A rover's wheel lead runs along the suspension arm in an open channel. This part covers the channel, so that sand and stones don't reach the lead.
- The channel is 6 mm wide and at least 7.5 mm deep, in a flat aluminium face.
- Distances from the wheel's axle: the drive's seat ends at 14.5 mm and the pivot's flange begins at 121.5. The cover lies between them. A screwed cap later lies over the first 37 mm, so nothing may stand above the face.
- The lead is 3.5 mm thick and must lie loose.
- The arm shakes and swings 15° each way.
- The lead is changed in the field, with no tools for the cover and no loose screws.
- 16 a year.

A cover that grips by itself needs no screws and comes out with a fingernail, once the cap is off. I cut it from 3 mm EPDM sheet by laser, as a plain strip with 0.5 mm corners.

It is 7.2 mm wide for a 6 mm channel, so it is squeezed by a sixth. That holds it against shaking and closes both edges to sand.

Rubber keeps its volume, so in the channel the 3 mm strip grows to as much as 3 x 7.2 / 6 = 3.6 mm thick. Pressed in flush, it leaves 3.9 mm of depth for the 3.5 mm lead, which stays loose. Flush also lets the cap lie flat, and the cap then holds down the end by the wheel.

The length is 105 mm in a run of 107, so the strip doesn't buckle between the drive and the flange if it is cut or pushed in a little long. It is pushed up against the flange, so that the 2 mm gap lies at the drive, where the cap shuts it to sand.

CAD program (CadQuery, mm):

```python
"""Channel strip. The origin is the middle of its outer face; the wheel's axle is at x = -69, and z runs into the channel."""

import cadquery as cq

STRIP = (105, 7.2, 3)  # closes the channel, squeezed by a sixth

size = STRIP
radius = 0.5

plate = (
    cq.Workplane("XY")
    .box(size[0], size[1], size[2], centered=(True, True, False))
    .edges("|Z")
    .fillet(radius)
)

result = plate
```
